Three motor leads pass side by side through a window in an aluminium bracket, and vibration would saw them on its edges.
- Window: 17 x 9 mm with 2.6 mm corners, through 10 mm of metal.
- Leads: 4 mm outside each, in a row 12.4 mm wide that lies up to 1 mm off centre.
- They carry 46 A for long spells, and a chafed one stops the motor.
- The liner is pushed in from one side and bedded in adhesive. It must not slip through.
- 320 a year, outdoors.

Most catalogue cable bushes are round, and a round hole for three leads in a row would cost the bracket far more metal. So the liner is made to the window.

Its sleeve is 16.7 x 8.7 mm outside, which leaves 0.15 mm all round for the adhesive, and runs the full 10 mm of the metal. Inside it is 14.8 x 6.8 mm, enough for the row even when it lies off centre. The wall is 0.95 mm. A flange, 1 mm thick and 0.8 mm larger than the window on every side, stops it from slipping through and covers the edge on that face. Hard plastic with a square edge can chafe a shaking lead too, so the liner's own inner edges are rounded by 0.5 mm at both ends. That leaves 0.45 mm of the wall at the sleeve's tip.

It is printed in ASA standing on the flange. The round on the bed overhangs by only 0.5 mm, so it needs no support.

The model, in build123d:

```python
"""Saddle bush.

x runs through the window, and the flange is on the +x side. The origin is on the motor's axis,
102 mm from the bracket's flanged face and 29.5 mm above the window's middle.
"""

from build123d import *

SADDLE_X = -112
SADDLE_T = 10
SADDLE_WINDOW = (17, 9, 2.6)
SADDLE_WINDOW_Z = -29.5
MOUTH_R = 0.5  # keeps the liner's own edges from chafing the leads

width, height, corner = SADDLE_WINDOW
with BuildPart() as liner:
    for grow, length in ((-0.15, -SADDLE_T), (0.8, 1)):
        with BuildSketch(Plane.YZ.offset(SADDLE_X + SADDLE_T)):
            with Locations((0, SADDLE_WINDOW_Z)):
                RectangleRounded(width + 2 * grow, height + 2 * grow, corner + grow)
                RectangleRounded(width - 2.2, height - 2.2, corner - 1.1, mode=Mode.SUBTRACT)
        extrude(amount=length)
    ends = liner.faces().sort_by(Axis.X)
    fillet(ends[0].inner_wires()[0].edges() + ends[-1].inner_wires()[0].edges(), MOUTH_R)

result = liner.part
```
